A toy guitar needs a raised trim piece on its face that shows the pickup, the bridge and the lower run of five strings; 100,000 a year. From the body's tail (y), its centreline (x) and its seam (z), the flat face lies at z = 10 and has two blind cups, 5.7 mm across with floors at z = 4.6, at (0, 111) and (0, 180); a 2.6 mm screw comes up through each floor and ends at z = 11. The neck's heel begins at y = 207.1 and its strings at y = 207.4, 5.1 mm apart with their tops at z = 15; a swinging lever needs everything right of x = 28 and everything below y = 103. Only strumming fingers load the piece, indoors, but it must lie flat and give nails no grip.

It is a cover with three levels, so I mould it in ABS as a hollow tray with 1.5 mm walls, open towards the body. The waist stands 3 mm above the face, the pickup 4 mm and the bridge 4.2 mm. It ends at y = 206.9, just short of the heel, and its strings stop at 206.6 with their tops at z = 15, so that the eye carries them across on to the neck.

Two 5.5 mm posts drop into the cups. They locate the plate and give each screw 6.4 mm of thread, and no fastener shows on the face. They stand 69 mm apart, one under the bridge and one near the pickup, so both ends are drawn down.

The strings are 1.3 mm wide at the root, less than the wall, to limit sinking. Saddle, notches and pickup studs are low relief that leaves the mould in the same straight pull.

CAD program (FreeCAD, mm):

```python
"""Centre plate."""

import math
import FreeCAD as App
import Part
from FreeCAD import Vector

THIN, RIB = 1.6, 1.1
DRAFT, RIB_DRAFT = 1.5, 0.6  # degrees
PLAY = 0.2
BOSS = 5.5
PILOT = 2
SCREW_L = 8
FRONT = 10
HEEL_W = 41.5
HEEL_Y = 207
STRING_W = 1.3
STRING_Z = 15
BRIDGE_PITCH = 5.1
STRINGS = range(-2, 3)
PLATE_H, PLATE_WALL = 3, 1.5
WAIST = [(20, 120, 2.5), (20, 133, 30), (16.3, 157, 90), (20, 195, 2.5)]
PICKUP, PICKUP_H = [(HEEL_W / 2, 187.5, 4), (HEEL_W / 2, HEEL_Y - 0.1, 2.2)], 4
BRIDGE, BRIDGE_H = [(HEEL_W / 2, 105.5, 6), (HEEL_W / 2, 128, 3)], 4.2
PLATE_TIERS = [(WAIST, PLATE_H), (PICKUP, PICKUP_H), (BRIDGE, BRIDGE_H)]
PICKUP_STUDS, STUD_D = [(-15.2, 195.5), (15.2, 195.5)], 5.5
SADDLE_Y, SADDLE_W, SADDLE_L, SADDLE_H, NOTCHES, NOTCH_PITCH, NOTCH_D = 116, 37, 3.6, 1.2, 6, 5.5, 1.6
PLATE_SCREWS, CUP_Z = [(0, 111), (0, 180)], 3


def tan(degrees):
    return math.tan(math.radians(degrees))


def mirrored(half):
    return [*half, *[(-x, y, r) for x, y, r in reversed(half)]]


def outline(corners, z, inset=0):
    """A counterclockwise wire with rounded corners at the height z."""
    arcs = []
    for i, (x, y, r) in enumerate(corners):
        corner = Vector(x, y, z)
        before, after = corners[i - 1], corners[(i + 1) % len(corners)]
        back = (Vector(before[0], before[1], z) - corner).normalize()
        ahead = (Vector(after[0], after[1], z) - corner).normalize()
        half = back.getAngle(ahead) / 2
        centre = corner + (back + ahead).normalize() * (r / math.sin(half))
        turn = math.copysign(1, ahead.cross(back).z)
        # an inset shrinks the convex corners and widens the concave ones
        circle = Part.Circle(centre, Vector(0, 0, turn), r - turn * inset)
        circle.XAxis = corner + back * (r / math.tan(half)) - centre
        arcs.append(Part.ArcOfCircle(circle, 0, math.pi - 2 * half))
    edges = []
    for i, arc in enumerate(arcs):
        edges.append(Part.LineSegment(arcs[i - 1].EndPoint, arc.StartPoint).toShape())
        edges.append(arc.toShape())
    return Part.Wire(edges)


def round_top(body, tip, edge):
    return body.makeFillet(edge, [e for e in body.Edges if e.CenterOfMass.z > tip - 0.01])


def drafted(corners, root, tip, edge, inset=0):
    """A body that narrows from the height root to the height tip, where its edge is rounded."""
    foot = outline(corners, root, inset)
    crest = outline(corners, tip, inset + (tip - root) * tan(DRAFT))
    return round_top(Part.makeLoft([foot, crest], True, True), tip, edge)


def hollow(corners, root, tip, edge, wall):
    """The room inside drafted(corners, root, tip, edge)."""
    return drafted(corners, root, tip - wall, max(edge - wall, 0.4), wall)


def post(d, root, tip):
    """A drafted round post, d across at its tip."""
    height = abs(tip - root)
    return Part.makeCone(
        d / 2 + height * tan(RIB_DRAFT),
        d / 2,
        height,
        Vector(0, 0, root),
        Vector(0, 0, math.copysign(1, tip - root)),
    )


def block(place, w, l, height):
    """A drafted rib at the place, w by l at its tip."""
    grow = height * tan(RIB_DRAFT)
    x, y = w / 2, l / 2
    rib = Part.makeWedge(
        -x - grow, 0, -y - grow, -y, -x,
        x + grow, height, y + grow, y, x,
    )
    return rib.rotated(Vector(0, 0, 0), Vector(1, 0, 0), 90).translated(place)


def pilot(mouth, end):
    return post(PILOT + 0.05 - 2 * abs(end - mouth) * tan(RIB_DRAFT), mouth, end)


def stud(d, root, tip, edge):
    height = tip - root
    cone = Part.makeCone(d / 2, d / 2 - height * tan(DRAFT), height, Vector(0, 0, root))
    return round_top(cone, tip, edge)


def string(x, start, end, root):
    """A round-topped rib along y."""
    height = STRING_Z - root
    foot, crest = STRING_W / 2, STRING_W / 2 - height * tan(DRAFT)
    section = [(-foot, 0), (foot, 0), (crest, height), (-crest, height), (-foot, 0)]
    wire = Part.makePolygon([Vector(x + u, start, root + v) for u, v in section])
    rib = Part.Face(wire).extrude(Vector(0, end - start, 0))
    crests = [e for e in rib.Edges if e.CenterOfMass.z > STRING_Z - 0.01 and e.Length > STRING_W]
    return rib.makeFillet(0.5, crests)


def plate_room(wall):
    rooms = [
        hollow(mirrored(corners), FRONT, FRONT + height, 1, wall) for corners, height in PLATE_TIERS
    ]
    return rooms[0].multiFuse(rooms[1:])


def row(pitch, count):
    return [(i - (count - 1) / 2) * pitch for i in range(count)]


top = FRONT + BRIDGE_H
bodies = [drafted(mirrored(corners), FRONT, FRONT + height, 1) for corners, height in PLATE_TIERS]
plate = bodies[0].multiFuse(bodies[1:])
for k in STRINGS:
    plate = plate.fuse(string(k * BRIDGE_PITCH, SADDLE_Y, HEEL_Y - 2 * PLAY, FRONT + PLATE_H))
plate = plate.cut(plate_room(PLATE_WALL))

for x, y in PICKUP_STUDS:
    plate = plate.fuse(
        stud(STUD_D, FRONT + PICKUP_H, FRONT + PICKUP_H + 0.8, 0.5).translated(Vector(x, y, 0))
    )
bar = Vector(0, PICKUP_STUDS[0][1], FRONT + PICKUP_H)
plate = plate.fuse(block(bar, 2 * PICKUP_STUDS[1][0], RIB, 0.3))

saddle = drafted(
    mirrored(
        [
            (SADDLE_W / 2, SADDLE_Y - SADDLE_L / 2, 0.8),
            (SADDLE_W / 2, SADDLE_Y + SADDLE_L / 2, 0.8),
        ]
    ),
    top,
    top + SADDLE_H,
    0.5,
)
plate = plate.fuse(saddle)
for x in row(NOTCH_PITCH, NOTCHES):
    plate = plate.cut(Part.makeCylinder(NOTCH_D / 2, SADDLE_H, Vector(x, SADDLE_Y - NOTCH_D, top)))
for x in row(BRIDGE_PITCH, NOTCHES):
    plate = plate.fuse(block(Vector(x, SADDLE_Y + 6, top), RIB, 8, 0.4))

for (x, y), height in zip(PLATE_SCREWS, (BRIDGE_H, PLATE_H)):
    place = Vector(x, y, 0)
    plate = plate.fuse(post(BOSS, FRONT + height - PLATE_WALL, CUP_Z + THIN).translated(place))
    plate = plate.cut(pilot(CUP_Z + THIN, CUP_Z + SCREW_L + 0.6).translated(place))

result = plate.removeSplitter()
Part.show(result)
```
